Two of a quadcopter's four rotors turn clockwise, seen from above, and need a 10-inch propeller that gives 42 N upward at about 13,000 rpm from 0.64 N m. It sits on a 14 mm serrated metal face, over a 5 mm stud that stands 16 mm above that face, and is clamped by a nut 5.8 mm high with an 11 mm flange; two turns of its 0.8 mm thread must show. The next rotor's axis is 264.6 mm away and carries the same size. The craft cruises at 15 m/s. Outdoor use; 4,000 a year.

Three blades share the thrust at 14 N each. At 4,000 a year the part is moulded, in PA6 with 30 % glass for stiffness, and the bore is reamed to 5.03 mm so that it centres on the stud.

The diameter of 254 mm leaves 10.6 mm to the neighbouring disc. A pitch of 114 mm gives 25 m/s at 13,000 rpm, above the cruise speed. Ideal flow alone takes 772 of the shaft's 870 W, or 89 %, and a propeller this small puts at best some 70 % into it. So 870 W lifts no more than about 36 N, and the 42 N is missed by at least 6 N. A wider disc would strike its neighbour. No blade cures this at 13,000 rpm and 0.64 N m, so the lead engineer has to choose between a higher speed and less thrust before the mould is cut. The 42 N needs about 16,500 rpm with the same 0.64 N m, which is 1,100 W; at the motor's 900 rpm per volt that takes 18.3 of the pack's 22.2 V. These blades suit that speed, at a mean lift coefficient of about 0.75. At 13,000 rpm they would lift only about 42 x (13 / 16.5)² = 26 N, and even the 36 N would need coarser blades. The higher speed is advised, as it keeps the thrust and the blades. Thrust, torque and fatigue are then tested at the speed chosen.

The blades are widest about 34 mm from the axis and thin from 2.8 mm there to 1 mm at the tip. With the lift at 95 mm, a section at 60 mm sees 14 x 35 = 490 N mm, roughly 60 MPa in bending, to be fatigue-tested.

The hub is 20 mm across and 8 mm high, which leaves the nut its two turns. It is solid out to 11 mm, under the nut's flange, and cored round that by six drafted pockets.

The model, in build123d:

```python
"""Propeller CW."""

import math
from build123d import *

PROP_D = 254
PROP_PITCH = 114
BLADES = 3
HUB_D, HUB_H, HUB_BORE, HUB_DRAFT = 20, 8, 5.03, 1
HUB_BOSS_D, HUB_WALL, HUB_RIB, HUB_POCKETS = 11, 2, 1.4, 6  # solid under the nut's flange, and cored from below round it
BLADE_LAND, BLADE_CAMBER, ROOT_ANGLE, BLADE_TIP_W, BLADE_TIP_R = 0.6, 0.035, 23, 7, 3
BLADE = [(6, 13, 4.6, 0), (15, 17.9, 3.8, 0.2), (34, 23.2, 2.8, 0.7), (60, 20.8, 2.2, 0.6), (90, 16, 1.7, 0.6), (116, 11.7, 1.2, 0.6), (128, 9.6, 1, 0.6)]
LOW = (Align.CENTER, Align.CENTER, Align.MIN)


def outline(corners):
    """A face within straight lines, each corner rounded by its own radius."""
    with BuildSketch(mode=Mode.PRIVATE) as sketch:
        Polygon(*[c[:2] for c in corners], align=None)
        for x, y, r in corners:
            if r:
                fillet(sketch.vertices().sort_by_distance((x, y, 0))[0], r)
    face = sketch.sketch.face()
    return face if face.normal_at().Z > 0 else -face


def section(points):
    """A face in the XZ plane from (radius, height) points, to be revolved."""
    return Face(Wire.make_polygon([(r, 0, z) for r, z in points]))


def blade_lines(row, hand):
    """Points of a blade's back, face and middle line, from the trailing to the leading edge. The blade lies along +x."""
    radius, width, thick, lift = row
    slope = min(PROP_PITCH / (2 * math.pi * radius), math.tan(math.radians(ROOT_ANGLE)))
    back, face, middle = [], [], []
    for s in (1, 0.85, 0.68, 0.5, 0.34, 0.2, 0.1, 0.04, 0):  # share of the chord behind the leading edge
        y = width * (0.5 - s)
        z = HUB_H / 2 + lift + slope * y + BLADE_CAMBER * width * (4 * s * (1 - s) - 0.6)
        half = BLADE_LAND / 2 + (thick - BLADE_LAND) / 2 * 3.1 * s ** 0.65 * (1 - s) / 1.04
        back.append((radius, hand * y, z + half))
        face.append((radius, hand * y, z - half))
        middle.append((radius, hand * y, z))
    return back, face, middle


def blade_section(row, hand):
    back, face, _ = blade_lines(row, hand)
    steps = [abs(p[1] - back[0][1]) / row[1] for p in back]
    return Wire([Edge.make_spline(back, parameters=steps), Edge.make_line(back[-1], face[-1]),
                 Edge.make_spline(face, parameters=steps).reversed(), Edge.make_line(face[0], back[0])])


def hub_pocket():
    """One of the drafted pockets between the hub's ribs."""
    with BuildPart(mode=Mode.PRIVATE) as pocket:
        for z in (0, HUB_H - HUB_WALL):
            inset, half = z * math.tan(math.radians(HUB_DRAFT)), 180 / HUB_POCKETS
            with BuildSketch(Plane.XY.offset(z)) as plan:
                Circle(HUB_D / 2 - HUB_WALL - inset)
                Circle(HUB_BOSS_D / 2 + inset, mode=Mode.SUBTRACT)
                with Locations(((HUB_RIB / 2 + inset) / math.sin(math.radians(half)), 0)):
                    Polygon((0, 0), *[(HUB_D, s * HUB_D * math.tan(math.radians(half))) for s in (-1, 1)], align=None, mode=Mode.INTERSECT)
                fillet(plan.vertices(), 0.8)
        loft(ruled=True)
    return pocket.part


hand = -1
bored = True

tip = PROP_D / 2
plan = outline([(0, -HUB_D, 0), (tip - HUB_D, -HUB_D, 0), (tip, -BLADE_TIP_W / 2, BLADE_TIP_R), (tip, BLADE_TIP_W / 2, BLADE_TIP_R), (tip - HUB_D, HUB_D, 0), (0, HUB_D, 0)])
with BuildPart() as blade:
    loft([Face(blade_section(row, hand)) for row in BLADE])
    extrude(plan, amount=2 * HUB_H, both=True, mode=Mode.INTERSECT)
pocket = hub_pocket()
narrow = HUB_D / 2 - HUB_H / 2 * math.tan(math.radians(HUB_DRAFT))
with BuildPart() as prop:
    revolve(section([(0, 0), (narrow, 0), (HUB_D / 2, HUB_H / 2), (narrow, HUB_H), (0, HUB_H)]), Axis.Z)
    with PolarLocations(0, BLADES):
        add(blade.part)
    with PolarLocations(0, HUB_POCKETS, 180 / HUB_POCKETS):
        add(pocket, mode=Mode.SUBTRACT)
    if bored:
        Cylinder(HUB_BORE / 2, HUB_H, align=LOW, mode=Mode.SUBTRACT)

result = prop.part
```
